A lifting arm's reach is locked by a clamping unit that grips a fixed level rod. Two of these parts, one on each side of the unit, tie it to the axle of a rolling trolley.

- Datum: the midpoint between two M8 threads, 50 mm apart along the rod and 14 mm deep, in the unit's flat side face. The unit is 80 mm long.
- The axle's 28 mm sleeve has its centre 22 mm behind and 60 mm above the datum. It runs from 2 mm inside the face's plane to 9.5 mm outside it.
- Force along the rod: 2,000 N either way, shared by the two parts.
- Rod and trolley each have their own guide and may differ slightly in height; neither may be forced.
- The unit is brought up from below, with the axle already in place.
- 400 a year, for dusty workshops.

Only force along the rod should pass, so the part grips the sleeve fore and aft and leaves it free in height. That makes it a fork with a slot open at the top, which also lets the unit come up from below.

The slot is 28.3 mm wide, so the lock has 0.3 mm of play. Its floor lies about 2 mm below the sleeve, and the tines end 12 mm above the axle's centre.

I laser-cut it from 6 mm S355 and zinc-plate it. Six millimetres fits within the 9.5 mm of sleeve outside the face. Each tine is about 18 mm wide. With 1,000 N acting 16 mm above the slot's floor, it sees 16,000 / (6 x 18 x 18 / 6) = about 50 MPa. Two 9 mm holes take the M8 screws, and the foot spans the unit's full 80 mm.

CAD program (build123d, mm):

```python
"""Lock fork. Its slot leaves the height to the rod and the rollers."""

from build123d import *

DOWN = (Align.CENTER, Align.CENTER, Align.MAX)
CLEAR = {5: 5.5, 6: 6.6, 8: 9, 10: 11, 12: 13.5, 20: 22}  # clearance holes, ISO 273


def plus(point, offset):
    return point[0] + offset[0], point[1] + offset[1]


TROLLEY = (64, 1320)
LOCK = (80, 80, 64)
LOCK_AT = plus(TROLLEY, (22, -60))
LOCK_SCREWS = (-25, 25)
LOCK_FORK_T, LOCK_FORK_W, LOCK_FORK_HEEL, LOCK_FORK_TIP, LOCK_FORK_PLAY = 6, 64, 18, 12, 0.3
END_WASHER_D = 28


def bore(points, diameter, top, depth=None, lead=0):
    """Holes down from the face at height top; a blind one ends flat."""
    with Locations([(*point, top) for point in points]):
        Cylinder(diameter / 2, depth or 500, align=DOWN, mode=Mode.SUBTRACT)
        if lead:
            Cone(diameter / 2, diameter / 2 + lead, lead, align=DOWN, mode=Mode.SUBTRACT)


axle, half, end, slot = (TROLLEY[0] - LOCK_AT[0], TROLLEY[1] - LOCK_AT[1]), LOCK_FORK_W / 2, LOCK[0] / 2, END_WASHER_D + LOCK_FORK_PLAY
with BuildPart() as part:
    with BuildSketch() as outline:
        Polygon((-end, -LOCK_FORK_HEEL), (end, -LOCK_FORK_HEEL), (end, LOCK_FORK_HEEL), plus(axle, (half, -10)), plus(axle, (half, LOCK_FORK_TIP)),
                plus(axle, (-half, LOCK_FORK_TIP)), plus(axle, (-half, -22)), (-end, LOCK_FORK_HEEL), align=None)
        with Locations(plus(axle, (0, LOCK_FORK_TIP))):
            SlotCenterToCenter(2 * (LOCK_FORK_TIP + 2), slot, rotation=90, mode=Mode.SUBTRACT)
        fillet(outline.vertices().filter_by(lambda corner: abs(corner.Y - axle[1] + 2) > 1), 4)
    extrude(amount=LOCK_FORK_T)
    bore([(x, 0) for x in LOCK_SCREWS], CLEAR[8], LOCK_FORK_T)

result = part.part
```
